Please design the barrel of a single-acting air cylinder that floats a manipulator's arm. The operator feels every bit of friction, so the running surface matters most.

Heights count from the lower end face. Two end plugs close the barrel. Each has a 158 mm flange and a 149.9 mm spigot that enters 14 mm, and the flanges' faces are 427 mm apart. The lower spigot carries a 3 mm O-ring at 8 mm. A piston with a rubber U-cup for a 150 mm bore runs between 54 and 339 mm. Both seals must be pushed in without damage.

Four M10 tie rods on a 124 mm square pass outside and clamp the plugs onto the barrel. Pressure is 0.7 MPa, of dried air that may still carry some damp. We need 300 a year.

Friction and corrosion choose the material. A steel bore could rust where the arm rests for days, and the seal would then drag. I use drawn 6061-T6 tube, turned at the ends, honed to 150 mm and hard anodised inside. The outside is painted.

The wall is 4 mm. Hoop stress is 0.7 × 150 / (2 × 4) = 13 MPa, so strength is no issue. The wall also gives the plugs a face to clamp on. The outside, 158 mm, matches their flanges and leaves 3.7 mm to the tie rods.

The length is 427 mm, faced square so that the tie rods do not tilt the plugs. Each end has a 20° lead-in, 4 mm long, that opens the bore by 1.5 mm a side. The O-ring at 8 mm lies beyond it, on the full bore. The outer edges are broken by 0.3 mm.

The model, in FreeCAD:

```python
"""Barrel. Faced square, with a lead-in for the seals at each end. Its bore is honed and hard anodised."""

from math import radians, tan

import FreeCAD as App
import Part
from FreeCAD import Vector

BORE = 150
BARREL_D = 158
LEAD_IN, LEAD_ANGLE = 4, 20  # for seals
PLATE_T = 15
PLATE_LOW = 45
PLATE_HIGH = 543
PLUG_T = 28
BARREL_LOW, BARREL_HIGH = PLATE_LOW + PLATE_T + PLUG_T, PLATE_HIGH - PLUG_T
LEAD_RISE = LEAD_IN * tan(radians(LEAD_ANGLE))


def profile(*points):
    """Half section from points (r, z)."""
    corners = [Vector(r, 0, z) for r, z in points]
    return Part.Face(Part.makePolygon(corners + corners[:1]))


length, r, rim = BARREL_HIGH - BARREL_LOW, BORE / 2, BARREL_D / 2
section = profile(
    (r, LEAD_IN),
    (r + LEAD_RISE, 0),
    (rim - 0.3, 0),
    (rim, 0.3),
    (rim, length - 0.3),
    (rim - 0.3, length),
    (r + LEAD_RISE, length),
    (r, length - LEAD_IN),
)

result = section.revolve(Vector(0, 0, 0), Vector(0, 0, 1), 360)
Part.show(result)
```
